The plastic tailgate of a driverless sweeper has a window that needs a removable cover. The cover also holds an emergency stop button and a rear camera, and lets the dust fan's air out.

Datum: the window's centre, seen from behind.
- The window is 400 mm wide and 140 mm high.
- Four M6 rivet nuts sit in the tailgate 224 mm left and right, 55 mm up and down. The cover rests on their flanges, which stand 1 mm proud. Plain M6 screws clamp it; where it must slide, M6 shoulder screws hold it, with a shoulder 8 mm across and 2.5 mm long.
- The fan's pipe ends 6 mm behind the cover, 61 mm left and 15 mm down; it is 56 mm wide and 57 mm high inside.
- The button fits a 22 mm panel hole, in sheet of 1 to 6 mm. The camera sits in a rubber sleeve that needs a 24 mm hole.
- No finger may reach into the pipe.
- The tailgate is HDPE, which grows 0.15 mm per metre and degree; allow 35 °C either way.
- Rain and sun. 300 a year.

A flat plate can do all this, laser-cut from 2 mm 5052-H32 and painted. At 484 × 176 mm it laps the window by 42 mm at the sides, where the screws are, and by 18 mm above and below.

Aluminium grows far less than the tailgate. Over the 448 mm between the screws, about 0.13 mm per metre and degree of difference makes 2 mm at 35 °C. The two right-hand screws therefore clamp the plate in 6.6 mm holes. The left-hand ones slide in slots 9 mm wide with 3.5 mm of way to each side.

The air leaves through eleven upright slots, 4 mm wide and 80 mm high, centred on the pipe. The bars between them are 3 mm wide, so the slots fill 74 mm and leave 59% of it open. Seven slots 8 mm wide would leave 76% open, but wouldn't keep fingers out of the pipe: a fingertip reaches about 20 mm through an 8 mm slot, and a child's finger about 40 mm, but the pipe begins 8 mm from the plate's outer face. A finger enters a 4 mm slot by 2 mm at most.

The stop button's 22.6 mm hole is 140 mm to the right, away from the air stream. The camera's hole lies between the two, higher up. A 22 mm button asks for 22.3 to 22.7 mm, and paint narrows the button's hole by about 0.15 mm, to 22.45 mm. Cut at 22.25 mm, it would end at about 22.1 mm, too tight. The plate's outer corners are rounded to 12 mm, since hands reach here.

The part in CadQuery (millimetres):

```python
"""Tail panel. It shuts the tailgate's window, and carries stop button, camera and the fan's louvre.

It is drawn where it sits on the sweeper: x to the left, y to the rear, z up, from the floor under the rear axle.
The window's centre, the brief's datum, lies at x = 0, z = 920, and the tailgate's outer face at y = 465.
"""

import cadquery as cq

TAIL_Y = 465
TAIL_WINDOW = (200, (850, 990))
SIDES = (1, -1)

GROMMET_D = 24
GROWTH = 3.5
SLIDE_SLOT = 9
FILTER_Y = (123, 347)
FAN_Z = 865
FILTER_MID = sum(FILTER_Y) / 2
STOP_AT = ((110, 1330), (-140, 940))

TAIL_FIX = [(s * (TAIL_WINDOW[0] + 24), z + k * 15) for z, k in zip(TAIL_WINDOW[1], SIDES) for s in SIDES]
STOP_D = 22.6  # paint narrows it by about 0.15
FAN_AT = (20, FILTER_MID)

TAIL_T, TAIL_CAMERA, LOUVRE_AT = 2, (-50, 960), (FAN_AT[0] + 41, FAN_Z + 40)

(x, (z0, z1)), y, (u, v) = TAIL_WINDOW, TAIL_Y + 1, LOUVRE_AT

# u = x, v = z, normal forward
part = (
    cq.Workplane("XZ", origin=(0, y, 0))
    .moveTo(0, (z0 + z1) / 2)
    .rect(2 * (x + 42), z1 - z0 + 36)
    .extrude(-TAIL_T)
    .edges("|Y")
    .fillet(12)
)

# A plate on the tailgate is clamped on the right and slides on the left.
part = (
    part.pushPoints([p for p in TAIL_FIX if p[0] < 0])
    .hole(6.6)
    .pushPoints([p for p in TAIL_FIX if p[0] > 0])
    .slot2D(2 * GROWTH + SLIDE_SLOT, SLIDE_SLOT)
    .cutBlind(-TAIL_T)
)

part = part.pushPoints(STOP_AT[1:]).hole(STOP_D).pushPoints([TAIL_CAMERA]).hole(GROMMET_D)

# slots too narrow for a finger
part = part.pushPoints([(u + 7 * k, v) for k in range(-5, 6)]).slot2D(80, 4, 90).cutBlind(-TAIL_T)

result = part
```
